At the rear of a servo motor, this part guides a 26 mm ball bearing, 8 mm wide, whose outer ring must slide as the shaft grows, and forms the base of the encoder. Counting from the rear face of the frame's 4.5 mm end wall, which has a 31 mm bore and three M2.5 threads at radius 21.5 mm (0°, 120°, 240°), the bearing lies 1.5 to 9.5 mm inside, with a wave washer 1.4 mm high behind it; loose leads, 1.2 mm thick, pass round the outside, and the winding's potting, with a 29.4 mm hole, begins 12.5 mm inside. The encoder's base has a 13.9 mm spigot and three M2 screws at radius 21 mm (90°, 210°, 330°), an 8 mm shaft passes through, and a gasket round the part has a 50.2 mm hole. Loads are 44 N across and 70 N from the washer, at 90 °C; 20,000 a year.

Sliding and 90 °C decide the material. In aluminium the bore would grow about 0.02 mm more than the bearing and double its play; steel keeps the fit. Free-cutting steel turns quickly from bar.

The 30.97 mm spigot and the 26.02 mm bearing seat are turned in one chucking, so the bearing is true to the frame. The seat ends 0.1 mm inside the frame's rear face, which leaves the washer its 1.4 mm. The spigot reaches 11.5 mm in, 2 mm past the bearing. That leaves 1 mm to the potting, too little for a 1.2 mm lead to pass, and so keeps the leads off the turning shaft.

The flange is 49.6 mm across and 4 mm thick. It has three 2.9 mm holes for the frame's screws and three holes for the encoder's M2 threads, set between them. A 14 mm bore centres the encoder's spigot and clears the shaft.

The model, in build123d:

```python
"""Bearing holder. Carries the floating bearing, and is the encoder's base.

z = 0 is the frame's rear face, and z points to the rear. Names that end in _AT count from the motor's front flange face.
"""

import math
from build123d import *

FRAME_END_AT = 114.5
LEAD_IN = 0.4
SLIP = 0.03  # play of a spigot in its bore
CLEAR = {2: 2.4, 2.5: 2.9, 3: 3.4}
REAR_BEARING = dict(bore=10, ring=15.1, outside=26, width=8)  # 6000
REAR_BEARING_AT, BEARING_FLOAT = 105, 0.02  # its outer ring slides in the holder
WAVE_H = 1.4
WAVE_AT = REAR_BEARING_AT + REAR_BEARING["width"]
HOLDER_SEAT_D, HOLDER_SPIGOT_L, HOLDER_D, HOLDER_T, HOLDER_BORE = 31, 11.5, 49.6, 4, 14  # the spigot keeps the leads off the shaft
HOLDER_PCR = 21.5
POST_PCR = 21
POST_ANGLE = 90
BASE = (Align.CENTER, Align.CENTER, Align.MIN)


def turned(x, y, degrees):
    a = math.radians(degrees)
    return x * math.cos(a) - y * math.sin(a), x * math.sin(a) + y * math.cos(a)


def circle_of(radius, count, first=0):
    return [turned(radius, 0, first + k * 360 / count) for k in range(count)]


def outline(corners, plane=Plane.XY):
    """A polygon through corners (x, y) or (x, y, radius)."""
    if sum(a[0] * b[1] - a[1] * b[0] for a, b in zip(corners, corners[1:] + corners[:1])) < 0:
        corners = corners[::-1]
    with BuildSketch(plane) as sketch:
        with BuildLine():
            Polyline(*[c[:2] for c in corners], close=True)
        make_face()
        rounds = [c for c in corners if len(c) > 2 and c[2]]
        for radius in sorted({c[2] for c in rounds}):
            spots = [c[:2] for c in rounds if c[2] == radius]
            fillet([v for v in sketch.vertices() if any(math.dist((v.X, v.Y), s) < 1e-4 for s in spots)], radius)
    return sketch.sketch


def section(points):
    """Half the section of a round piece, through (diameter, z)."""
    return outline([(d / 2, z) for d, z in points], Plane.XZ)


HOLDER_SPOTS = circle_of(HOLDER_PCR, 3)
POST_SPOTS = circle_of(POST_PCR, 3, POST_ANGLE)
HOLDER_FLOOR, HOLDER_BEARING_D = WAVE_AT + WAVE_H - FRAME_END_AT, REAR_BEARING["outside"] + BEARING_FLOAT
HOLDER_OUTSIDE = [(HOLDER_SEAT_D - SLIP - 2 * LEAD_IN, -HOLDER_SPIGOT_L), (HOLDER_SEAT_D - SLIP, LEAD_IN - HOLDER_SPIGOT_L), (HOLDER_SEAT_D - SLIP, 0), (HOLDER_D, 0)]
HOLDER_INSIDE = [(HOLDER_BEARING_D + 2 * LEAD_IN, -HOLDER_SPIGOT_L), (HOLDER_BEARING_D, LEAD_IN - HOLDER_SPIGOT_L),
                 (HOLDER_BEARING_D, HOLDER_FLOOR), (HOLDER_BORE, HOLDER_FLOOR), (HOLDER_BORE, HOLDER_T - LEAD_IN), (HOLDER_BORE + 2 * LEAD_IN, HOLDER_T)]

with BuildPart() as holder:
    revolve(section([*HOLDER_OUTSIDE, (HOLDER_D, HOLDER_T - LEAD_IN), (HOLDER_D - 2 * LEAD_IN, HOLDER_T), *HOLDER_INSIDE[::-1]]), Axis.Z)
    with Locations(*HOLDER_SPOTS):
        Cylinder(CLEAR[2.5] / 2, HOLDER_T, align=BASE, mode=Mode.SUBTRACT)
    with Locations(*POST_SPOTS):
        Cylinder(2 / 2, HOLDER_T, align=BASE, mode=Mode.SUBTRACT)

result = holder.part
```
